Two seams of a small three-piece servo case must stay tight under 1 m of water and seal again after a repair, which takes 200,000 gaskets a year, all alike. When the case is screwed shut, each gasket lies in a channel 0.8 mm deep and at least 0.58 mm wide, whose middle line is a loop with straight sides 10.7 mm apart and half-round ends on centres 11.04 mm apart. Only four 1.1 mm screws in plastic close both seams, so the gasket must yield easily.

A round cord high enough to be squeezed in a 0.8 mm channel would be wider than 0.58 mm. The section is therefore upright: 1.05 mm high and 0.5 mm thick. Closing the case squeezes it by 0.25 mm, or 24%.

It narrows from the middle to lands 0.25 mm wide at top and bottom. Narrow lands seal with little force, which spares the screws' plastic threads. The section's area is 0.39 mm² against 0.46 mm² in the narrowest channel, so the rubber has somewhere to go.

Silicone is soft and springs back when the case is opened. It is pressed in a closed mould, in the loop's own shape, so there is no joint to leak and no corner to stretch. The mould parts at mid height, where the section is thickest, so that no flash crosses either land.

The part in build123d (millimetres):

```python
"""Seam seal. An upright gasket, thickest at its parting line, with a narrow land above and below."""

from build123d import *

MOTOR_CENTRES = 5.04
PIN_CENTRES = 6
MOTOR_X = (MOTOR_CENTRES + PIN_CENTRES) / 2
DECK_LIP_W = 10.12
GASKET_H = 1.05
GASKET_T = 0.5
GASKET_LAND = 0.25
CHANNEL_T = 0.58
GASKET_W = DECK_LIP_W + CHANNEL_T

with BuildPart() as ring:
    with BuildSketch(Plane.YZ.offset(MOTOR_X)) as cord:
        side = [(GASKET_LAND / 2, -GASKET_H / 2), (GASKET_T / 2, 0), (GASKET_LAND / 2, GASKET_H / 2)]
        with Locations((-GASKET_W / 2, 0)):
            Polygon(*side, *[(-y, -z) for y, z in side], align=None)
    revolve(axis=Axis((MOTOR_X, 0, 0), (0, 0, 1)), revolution_arc=180)
    extrude(cord.sketch, amount=-2 * MOTOR_X)
    add(ring.part.rotate(Axis.Z, 180))

result = ring.part
```
